- Closes the lower end of a hand-held ultrasonic head and squeezes the O-ring that cushions its vibrating core. Datum: the sleeve's lower end face, upward positive.
- Sleeve: anodised aluminium, 50 mm outside, thread M47 x 1 up to 10 mm, then a 45 mm bore from 12 mm.
- O-ring 40 x 2.5 mm, in the corner between retainer, bore and the core's 45 degree cone. The cone is 40 mm across at 14 mm and widens upward to 43.5 mm. Squeeze wanted: 15 to 25%, whoever assembles it.
- Core: a 12 mm shaft on the axis, flaring from 6 mm up to 28 mm across at 14 mm. It vibrates and must touch no metal.
- Below: the head stands on a ring with a 40 mm opening, carrying 6 N of weight and pushes of 50 N.
- The head should stay light, and touchable metal is to be earthed through the sleeve.
- Wiped with ethanol. 1,500 a year.

The O-ring's squeeze must not depend on the assembler's feel, so a shoulder sets it. The retainer screws in until its 50 mm flange meets the sleeve. Its nose then ends 13 mm up, and the corner has room for a cord of 2.05 mm: an 18% squeeze. A relief 2 mm long behind the thread lets the shoulder close fully.

The nose is 44.4 mm outside, 0.3 mm clear of the bore all round. Inside it is bored to 39 mm, which leaves a 2.7 mm wall. Its end stays 1 mm below the core's flange. The floor is 4 mm thick, and its 20 mm hole clears the shaft by 4 mm.

Two 4 mm holes, 30 mm apart, take a pin spanner. They lie within the ring's 40 mm opening, so the face that the head stands on is unbroken.

Turned in aluminium, the part weighs about 31 g; steel would make it 90 g. It is anodised, as the sleeve is, and the oxide insulates: coated all over, the retainer would have no sure earth. So its shoulder, from 44.4 to 50 mm across, is masked and stays bare. The sleeve's designer is asked to mask the end face that it meets, from 47 to 50 mm across. Thread lock goes on the thread only, clear of both bare faces. Whether the joint then earths the retainer has to be tested.

The model, in CadQuery:

```python
"""Retainer. z is measured up from the core's lower end; the sleeve's lower end face, the brief's datum, is at z = 51."""

import cadquery as cq

CONVERTER_D = 50
NOSE_END_Z, RETAINER_T, RETAINER_HOLE, PIN_HOLES = 48, 3, 20, [(-15, 0), (15, 0)]
SLEEVE_Z = NOSE_END_Z + RETAINER_T
SLEEVE_THREAD = 47
SPIGOT_L = 8
SPIGOT_RELIEF = (44.4, 2)
SEAT_BORE = 39
SPIGOT_CHAMFER = 0.8
STEP_Z = 65
NODE_GAP = 1


def turned(*corners):
    """Revolves corners (diameter, z) about z."""
    return (
        cq.Workplane("XZ")
        .polyline([(d / 2, z) for d, z in corners])
        .close()
        .revolve(360, (0, 0), (0, 1))
    )


neck, end, seat = SLEEVE_Z + SPIGOT_RELIEF[1], SLEEVE_Z + SPIGOT_L, STEP_Z - NODE_GAP
retainer = (
    turned(
        (RETAINER_HOLE, NOSE_END_Z),
        (CONVERTER_D - 1, NOSE_END_Z),
        (CONVERTER_D, NOSE_END_Z + 0.5),
        (CONVERTER_D, SLEEVE_Z),
        (SPIGOT_RELIEF[0], SLEEVE_Z),  # the shoulder, masked when anodised: left bare to earth the retainer
        (SPIGOT_RELIEF[0], neck),
        (SLEEVE_THREAD, neck),
        (SLEEVE_THREAD, end - SPIGOT_CHAMFER),
        (SLEEVE_THREAD - 2 * SPIGOT_CHAMFER, end),
        (SPIGOT_RELIEF[0], end),
        (SPIGOT_RELIEF[0], seat),
        (SEAT_BORE, seat),
        (SEAT_BORE, SLEEVE_Z + 1),
        (RETAINER_HOLE, SLEEVE_Z + 1),
    )
    .faces("<Z")
    .workplane(origin=(0, 0, 0))
    .pushPoints(PIN_HOLES)
    .hole(4)
)

result = retainer
```
